- Holds the home and upper limit sensors of a lift and lets both be set together in height.
- Datum: the lower of two M3 threads in a flat frame wall; z up, y across, x out from the wall. The second thread is at z 37.
- Sensors: two slot types with 25 × 7 mm bases, each on two M3 screws 19 mm apart across, at z 15 and z 58. Beam 10 mm above the base, slot floor 5 mm above it.
- The moving flag's tip passes at x 11. It must cross the beam well and miss the floor.
- Cable bushes stick 2.2 mm out of the wall behind each sensor. Their snap arms measure 13 mm vertically.
- Free width: y -14 to 13.5.
- Setting range ±1.5 mm. No load; clean room; 60 a year.

Thickness decides how deep the flag enters. With 4 mm the beam lies at x 14 and the slot's floor at x 9, so the flag passes the beam by 3 mm and misses the floor by 2 mm. The same 4 mm also has room for eight turns of M3 thread, so no nuts are needed behind.

The plate is as wide as the sensors, 25 mm, and 78 mm high. Everything is cut through one flat sheet of 5052-H32, so it is laser cut, and the sensor threads are then drilled and tapped.

Two upright slots, 3.4 mm wide with 3 mm of travel, give the ±1.5 mm setting. Both sensors move together and keep their 43 mm spacing. The openings behind the sensors are 12.5 mm wide and 16.5 mm high: the bush's arms need 13 mm, and the travel adds 3 mm.

The model, in OpenSCAD:

```openscad
// Lift sensor plate, drawn lying flat: x runs across, y up the wall, z through the thickness.
// The origin is the middle of its lower edge, 9 mm below the datum thread at mid-setting.
// BLOCK_Z and the heights in LIFT_SENSOR_Z, LIFT_PLATE_Z and LIFT_PLATE_SCREW_Z count from a level 110 mm below that thread.

$fn = 96;

CLEAR = 3.4; // M3
PLATE_R = 3;
LEAD_HOLE = 12;
SNAP_BARB = 0.5;
LIFT_STROKE = 30;
BLOCK_Z = 131;
SENSOR_BASE = [25, 7, 3.5];
SENSOR_HOLES = 19;
SENSOR_PLATE_T = 4;
SENSOR_TRAVEL = 3;
LIFT_FLAG_H = 12;
LIFT_SENSOR_Z = [BLOCK_Z - LIFT_FLAG_H / 2, BLOCK_Z + LIFT_FLAG_H / 2 + LIFT_STROKE + 1];
LIFT_PLATE_Z = [101, 179];
LIFT_PLATE_SCREW_Z = [110, 147];

foot = LIFT_PLATE_Z[0];

function extent(span) = span[1] - span[0];

// A rectangle between two limits each way.
module rectangle(u, v, radius = 0) {
    translate([u[0], v[0]])
        offset(r = radius)
            offset(delta = -radius)
                square([extent(u), extent(v)]);
}

// Two M3 threads for each slot sensor.
module sensor_holes() {
    for (x = [-1, 1] * SENSOR_HOLES / 2)
        translate([x, 0])
            circle(r = 1.5);
}

// An upright slot, with its length taken between the end centres.
module slot(length, width) {
    hull()
        for (y = [-1, 1] * length / 2)
            translate([0, y])
                circle(d = width);
}

linear_extrude(height = SENSOR_PLATE_T)
    difference() {
        rectangle([-SENSOR_BASE[0] / 2, SENSOR_BASE[0] / 2], [0, extent(LIFT_PLATE_Z)], PLATE_R);

        for (z = LIFT_SENSOR_Z)
            translate([0, z - foot]) {
                sensor_holes();
                slot(SENSOR_TRAVEL + 2 * SNAP_BARB, LEAD_HOLE + 0.5);
            }

        for (z = LIFT_PLATE_SCREW_Z)
            translate([0, z - foot])
                slot(SENSOR_TRAVEL, CLEAR);
    }
```
